Along each long corner inside a drone's battery box, 240 mm long, something must join the 2 mm panels; four a box, 1,200 a year, preferably all the same. Every M3 screw line lies 3 mm from the adjoining panel's inner face. Counting from mid-length, positive towards the back, floor and roof are screwed at ±70 and ±100 mm, and the side panels at −60 and +108 mm. The box hangs by side screws at ±37 mm. The back panel has one screw into each corner's end. A 5 kg payload hangs from the two lower corners, at ±48 mm; they also carry the floor under a 2.5 kg battery, and landings double these weights.

Screw lines 3 mm from both panels meet in the middle of a 6 mm square bar, so that is the section: 6061, sawn to 240 mm. It leaves 1.5 mm beside each M3 thread, and an 8 mm screw through a 2 mm panel fills all 6 mm of it.

Threads run through the bar in both directions, so one part fits all four corners; the payload threads simply stay empty in the upper two. Crossing holes must not meet. The closest pair, at 100 and 108 mm, keeps 5 mm of metal between them. The back's thread is 8 mm deep and its drill stops at 9, which leaves 1.5 mm before the hole at 108.

At 2 g each payload screw pulls with 25 N, 11 mm from the nearest hanging screw, and the battery's floor with 12 N, at most 63 mm from it. Together that is about 1.05 N·m, or 33 MPa at the hanging screw's hole; the payload's own hole sees about 36.

The model, in CadQuery:

```python
"""Box rail."""

import cadquery as cq

PITCH = {2.5: 0.45, 3: 0.5, 6: 0.75}  # M6 is fine
BOX_L = 240
RAIL, RAIL_END_TAP = 6, 8
DECK_SCREW_YS, SIDE_SCREW_YS = (-100, -70, 70, 100), (-60, 108)
HANGER_Y = 37
PAYLOAD_YS = (-48, 48)  # M3 in the rails, reached from below through the floor

rail = (
    cq.Workplane("XY")
    .box(RAIL, BOX_L, RAIL)
    .faces(">Z")
    .workplane(origin=(0, 0, 0))
    .pushPoints([(0, y) for y in (*DECK_SCREW_YS, *PAYLOAD_YS)])
    .hole(3)
    .faces(">X")
    .workplane(origin=(0, 0, 0))
    .pushPoints([(y, 0) for y in (*SIDE_SCREW_YS, -HANGER_Y, HANGER_Y)])
    .hole(3)
    .faces(">Y")
    .workplane(origin=(0, 0, 0))
    .hole(3, RAIL_END_TAP)
    .faces(">Y")
    .workplane(origin=(0, 0, 0))
    .hole(3 - PITCH[3], RAIL_END_TAP + 1)
)

result = rail
```
